One small servo has to lift both corners of a doll's mouth, and so make it smile.

Datum: the servo's lateral axis, at the middle of the face; mm.

- The servo's horn lies 17.25 to the left. Its arm is 3.6 wide and 1.5 thick, ends 15.8 from the axis, and points forward and 23° up. Its round hub is 7.2 across, and the servo's case ends 13.8 to the left.
- Each mouth corner has a socket in the soft skin, 21 to either side and 8 up. It has a 3 mm bore, opens backward at 23 forward and ends at 28.
- The corners rise 4 mm in 8° of turn, and must come back down with the servo.
- Torque: 0.1 N m in use, 0.3 at stall.
- The jaw moves below; at 19 forward its top is 1 below the axis.
- 200 a year.

The drive is off to one side, so the far corner hangs on 38 mm of bar and would smile late if the bar were soft. In use each corner takes 0.1 / 0.029 / 2 = 1.7 N. A 6 mm bar of PA12 then bends by 0.3 mm. A 4 mm bar would bend by 1.5, over a third of the movement.

The bar is 46 mm long and lies 19 mm forward and 8 up, so its underside clears the jaw by 6 mm. A sleeve closes round the horn's arm with 0.15 mm for glue and walls of at least 1.5 mm.

Two 3 mm pins reach into the skin's sockets. Their tips are 3.8 mm balls, which stretch the bore and grip, so the corners follow both up and down. Powder printing makes sleeve, bar and barbs in one.

The part in OpenSCAD (millimetres):

```openscad
// Smile bail. Its sleeve is bonded on the servo's horn; its barbed pins sit in the skin, and lift both corners of the mouth.
//
// The origin is the middle of the head at eye level, 50 behind and 67 above the brief's datum; -y is forward, +x left and +z up.

$fn = 96;

MOUTH_Z = -59;
CORNER = [21, -78, MOUTH_Z];
CORNER_PIN = 1.5;
GLUE_GAP = 0.15;  // round what is bonded into a printed seat; the epoxy takes up the print's scatter
HORN_T = 1.5;
HORN_HOLES = [10, 14];
HORN_Z = 14.25;
SMILE_AT = [-50, -67];  // y, z of the servo's shaft
SMILE_X = 3;
BAIL_R = 3;
BAIL = [0, CORNER.y + 9, CORNER.z];  // the middle of its bar
SMILE_ARM = [BAIL.y, BAIL.z] - SMILE_AT;  // y, z from the shaft to the bar

// x runs along the arm from the servo's shaft, z along the shaft
module horn() {
    translate([SMILE_X + HORN_Z, SMILE_AT[0], SMILE_AT[1]])
        rotate([90, 0, 90])
            rotate([0, 0, atan2(SMILE_ARM[1], SMILE_ARM[0])])
                children();
}

module block(x0, x1, y0, y1, z0, z1) {
    translate([x0, y0, z0])
        cube([x1 - x0, y1 - y0, z1 - z0]);
}

module barbed_pin() {
    length = BAIL.y - (CORNER.y + 2);
    rotate([90, 0, 0]) {
        cylinder(h = length, r = CORNER_PIN);
        translate([0, 0, length])
            sphere(r = CORNER_PIN + 0.4);
    }
}

difference() {
    union() {
        horn()
            block(4, norm(SMILE_ARM) + 1, -3.6, 3.6, -2.4, 2.4);
        translate(BAIL)
            rotate([0, 90, 0])
                cylinder(h = 2 * (CORNER.x + 2), r = BAIL_R, center = true);
        for (s = [1, -1])
            translate([s * CORNER.x, BAIL.y, CORNER.z])
                barbed_pin();
    }
    horn()
        block(3, HORN_HOLES[1] + 2,
              -1.8 - GLUE_GAP, 1.8 + GLUE_GAP,
              -HORN_T / 2 - GLUE_GAP, HORN_T / 2 + GLUE_GAP);
}
```
